- Keeps a high-pressure seal in the mouth of a test point while a probe slides through it.
- Datum: the end face of the surrounding nose, depths measured inward.
- It drops into a 7.2 mm bore with a shoulder 2.1 mm deep; the opening inside the shoulder is 6.7 mm.
- Beneath it lie a PTFE back-up ring, 3 x 6 x 1 mm, and an O-ring.
- The nose's rim will be formed inward over it, to 6.2 mm diameter. The lip's underside slopes at 45°, from 0.8 mm deep at the bore to 0.3 mm.
- Probes are 2.9 mm and enter by hand, 500 times in its life. They stop on the end face, which must stay proud.
- The seal pushes outward with 1.37 kN at 630 bar.
- Hydraulic oil, up to 100 °C. Yearly need: 50,000.

The 1.37 kN reaches the lip through a narrow slope, so the ring's top edge has a 0.675 mm chamfer at 45° that matches it. The projected contact, from 6.2 to 7.15 mm diameter, is 10 mm² and bears 137 MPa. Free-cutting steel 11SMnPb30 takes that, and is turned, reamed and parted from bar, then zinc plated.

At 2 mm high, the ring rests on the shoulder and ends 0.1 mm below the end face, so hoses land on the nose and not on the ring. Its outside is 7.15 mm, for a close drop-in fit.

The bore is 3 mm. It leaves 0.05 mm a side round the probe, a small gap for the back-up ring to bridge. A 0.4 mm countersink guides the probe in. The face toward the back-up ring is finished in a second chucking, because a parted face would be a poor seat.

The part in OpenSCAD (millimetres):

```openscad
// Retaining ring.
//
// z = 0 is the face on the shoulder, 2.1 mm below the nose's end face; +Z points out of the nose.

$fn = 96;

THROAT_D = 3;
RING_D = 7.15;
RING_H = 2;
RING_LEAD = 0.4;
RING_SUNK = 0.1;
SINK_H = 0.3;
LIP_D = 6.2;
RING_CHAMFER = SINK_H - RING_SUNK + (RING_D - LIP_D) / 2;

module retaining_ring() {
    rotate_extrude()
        polygon([
            [THROAT_D / 2, 0],
            [RING_D / 2, 0],
            [RING_D / 2, RING_H - RING_CHAMFER],
            [RING_D / 2 - RING_CHAMFER, RING_H],
            [THROAT_D / 2 + RING_LEAD, RING_H],
            [THROAT_D / 2, RING_H - RING_LEAD]
        ]);
}

retaining_ring();
```
